Six 12 V power modules feed one conductor, which passes the current on to three links. Two are needed in each shelf, one per pole, the second turned over left to right; that makes 1,000 a year. Take x from the shelf's middle and y from this part's front edge. The modules' tails are fixed by M5 screws at x -169.25 and every 71.7 from there, y 8. Insulating spacers with M4 screws carry it at x ±143.4, y 8. Each link, 30 wide, is bolted down from above by two M6 screws at y 28, at x -154.5 and -139.5, 25.5 and 40.5, 205.5 and 220.5. The other pole's conductor begins 44 mm further back. At worst 600 A flows between x -26 and 46, and 400 A elsewhere. Air is dry and slow.

A long copper bar in still air stands only 2 to 3 A/mm². I allow 5 A/mm² at a short neck, whose heat spreads along the bar, so 600 A asks for 120 mm² at the weakest place. A flat copper bar of 40 x 4 has 160, or 3.75 A/mm². Where a link's hole and a tail's hole overlap near x 44, about 123 mm² remain, just enough. With 600 A over 72 mm and 400 A over the other 337, the whole bar makes at most 10.6 W. Its surface of 0.036 m² sheds that at about 7 W/m²K, so it runs some 42 K warmer than the air. The 40 mm width also leaves 4 mm to the other pole.

It runs from x -179.25, just past the first tail, to 230, 2 mm beyond the outer edge of the last link, and no further, since copper is dear. Flush with the link, at 228, it would be a little too short: the last clinch nut would be 7.5 mm from this end, and makers ask for about 8.6, or the copper bulges and grips the nut less. At 230 the nut has 9.5 mm. One section throughout means it is sawn from stock bar and drilled in a jig. Ten micrometres of nickel keep the joints from tarnishing.

The tails' holes are 5.5 mm and the spacers' 5 mm, for some play. The links' holes are 8.7 mm and take M6 clinch nuts, because nobody can hold a loose nut underneath once the bar is in place. Holes at one pitch, mirrored by turning the bar over, let one part serve both poles.

The part in CadQuery (millimetres):

```python
"""Collector."""

import cadquery as cq

PAIRS = (-180, 0, 180)
BAY_PITCH = 71.7
BAYS = [(i - 2.5) * BAY_PITCH for i in range(6)]
DIVIDERS = [(i - 3) * BAY_PITCH for i in range(7)]
TAIL_X = 10
TAIL_SCREW_Y = 8
COLLECTOR_W = 40
COLLECTOR_T = 4
SPACER_X = (DIVIDERS[1], DIVIDERS[-2])
LINK_W = 30
LINK_X = 33
LINK_BOLTS = ((25.5, 28), (40.5, 28))
COLLECTOR_X = (BAYS[0], PAIRS[-1] + LINK_X + LINK_W / 2 + 2)  # runs on past the last link, so that its clinch nut is 9.5 from the end


def collector_holes():
    """x, y and diameter: for the connectors' tails, the insulators, and the clinch nuts that take the links."""
    return [(b + TAIL_X, TAIL_SCREW_Y, 5.5) for b in BAYS] + [(x, TAIL_SCREW_Y, 5) for x in SPACER_X] + [(p + x, y, 8.7) for p in PAIRS for x, y in LINK_BOLTS]


collector = (
    cq.Workplane("XY", origin=(COLLECTOR_X[0], 0, 0))
    .box(COLLECTOR_X[1] - COLLECTOR_X[0], COLLECTOR_W, COLLECTOR_T, centered=(False, False, True))
    .faces(">Z")
    .workplane(origin=(0, 0, 0))
)
for x, y, d in collector_holes():
    collector = collector.pushPoints([(x, y)]).hole(d)

result = collector
```
